Inside a lancing pen, a spring-driven striker knocks the lancet holder forward. Take the rear faces of two catch hooks as datum; their edges stand 1.6 mm off the axis. The striker's shoulder rests 2.5 mm behind them, is carried onto them, and after release stops on buffers 2.5 mm ahead of them. While it sits on the hooks, its front end should just touch the holder, 17.5 mm ahead of the datum, through a 2.7 mm hole. Behind, a sleeve with a 4.3 mm mouth surrounds it. The firing spring, 3.7 mm across in 0.55 mm wire, has its front end 9.8 mm behind the datum at rest. The sleeve's web, with a 2.6 mm hole, ends 31.3 mm behind and must pull the striker back. The hooks hold 10 N, and the speed reaches 2.5 m/s. The striker should weigh less than the 3.3 g holder. 100,000 a year; 3,000 shots each.

The striker has to be stiff, slim and lighter than the holder, so that the holder leaves with most of the energy. Turned brass C360 gives 280 mm³ × 8.5 mg = 2.4 g, and it needs no plating inside the pen.

The front is 2.5 mm across and 17.5 mm long, which is the distance from hooks to holder. Its end is chamfered to 1.3 mm so that it finds its way between the hooks at assembly. Then comes a square ledge up to a 4 mm body, the size of the bar. The ledge overlaps each hook by 2.0 − 1.6 = 0.4 mm, and being square it gives them no slope to slip on. The same ledge lands on the buffers.

The body is 7.3 mm long and ends where the spring begins. A 2.4 mm stem guides the spring's 2.6 mm inside and passes through the web. A groove 1.5 mm in diameter and 0.5 mm wide takes a standard E-clip behind the web, and by that the sleeve pulls the striker back.

CAD program (OpenSCAD, mm):

```openscad
// Striker: front, body and stem, along x from its own front end to the rear. At rest the hooks' rear faces are at x = 15.
// The body's square ledge lands on the hooks, and after the shot on the buffers.

$fn = 96;

BARREL_L = 79;
TIP_L = 31;
RING_L = 3;
BAND_L = 1.5;
CLIP_T = 0.5;
COLLAR_SHANK_L = 6.5;
LANCET_L = 20.7;
NEEDLE_L = 3.2;
HOLDER_TRAVEL = 8;
DEEPEST = 2.5;
SOCKET_FLOOR = 1;
GUIDE_L = 12;
ANVIL_L = 1.5;
STRIKE_GAP = 2.5;
DRIVER_D = 4;
STRIKER_D = 2.5;
STRIKER_LEAD = 0.6;
STRIKER_PROUD = 1;
STEM_D = 2.4;
STEM_END = 1.2;
WEB_T = 2;
ARM_L = 12;
HOOK_GAP = 2.5;
SLEEVE_WEB = 1.5;
SLEEVE_SPIGOT_L = 2.8;
CUP_L = 4;
HOLDER_CLIP_T = 0.6;
DRIVER_CLIP_GROOVE = 1.5;
DRIVER_CLIP_T = 0.4;
STEM_GROOVE_W = 0.5;
DRIVE_SPRING_FITTED = 20;  // 10 N at release, for 2.5 m/s
REBOUND_SPRING_FITTED = 14;  // 0.7 N at rest, 1.3 N in the skin
BARREL_X = TIP_L + RING_L + BAND_L;
EYE_X = BARREL_X + BARREL_L + CLIP_T;
COLLAR_X = EYE_X - COLLAR_SHANK_L;
PLUNGER_X = COLLAR_X - CUP_L;
LANCET_X = HOLDER_TRAVEL - DEEPEST + NEEDLE_L;
GUIDE_X = LANCET_X + LANCET_L + SOCKET_FLOOR;
HOLDER_CLIP_X = GUIDE_X + GUIDE_L + REBOUND_SPRING_FITTED;
HOLDER_END = HOLDER_CLIP_X + HOLDER_CLIP_T + ANVIL_L;
DRIVER_X = HOLDER_END + STRIKE_GAP;
WEB_X = DRIVER_X + STRIKER_PROUD;
HOOK_X = WEB_X + WEB_T + ARM_L;
SLEEVE_END = PLUNGER_X + SLEEVE_SPIGOT_L;
DRIVE_SPRING_X = SLEEVE_END - SLEEVE_WEB - DRIVE_SPRING_FITTED;
LEDGE_AT = HOOK_X + HOOK_GAP - DRIVER_X;
STEM_AT = DRIVE_SPRING_X - DRIVER_X;
GROOVE_AT = SLEEVE_END - DRIVER_X;
DRIVER_L = GROOVE_AT + DRIVER_CLIP_T + STEM_END;
STRIKER_POINT = [[0, STRIKER_D - 2 * STRIKER_LEAD], [STRIKER_LEAD, STRIKER_D]];

// The area between the axis and an outline of [x, diameter] rows, to be revolved.
module half_section(rows) {
    polygon([
        [0, rows[0][0]],
        for (row = rows) [row[1] / 2, row[0]],
        [0, rows[len(rows) - 1][0]]
    ]);
}

module driver() {
    rotate([0, 90, 0])
        rotate_extrude()
            half_section(concat(STRIKER_POINT, [
                [LEDGE_AT, STRIKER_D],
                [LEDGE_AT, DRIVER_D],
                [STEM_AT, DRIVER_D],
                [STEM_AT, STEM_D],
                [GROOVE_AT, STEM_D],
                [GROOVE_AT, DRIVER_CLIP_GROOVE],
                [GROOVE_AT + STEM_GROOVE_W, DRIVER_CLIP_GROOVE],
                [GROOVE_AT + STEM_GROOVE_W, STEM_D],
                [DRIVER_L, STEM_D]
            ]));
}

driver();
```
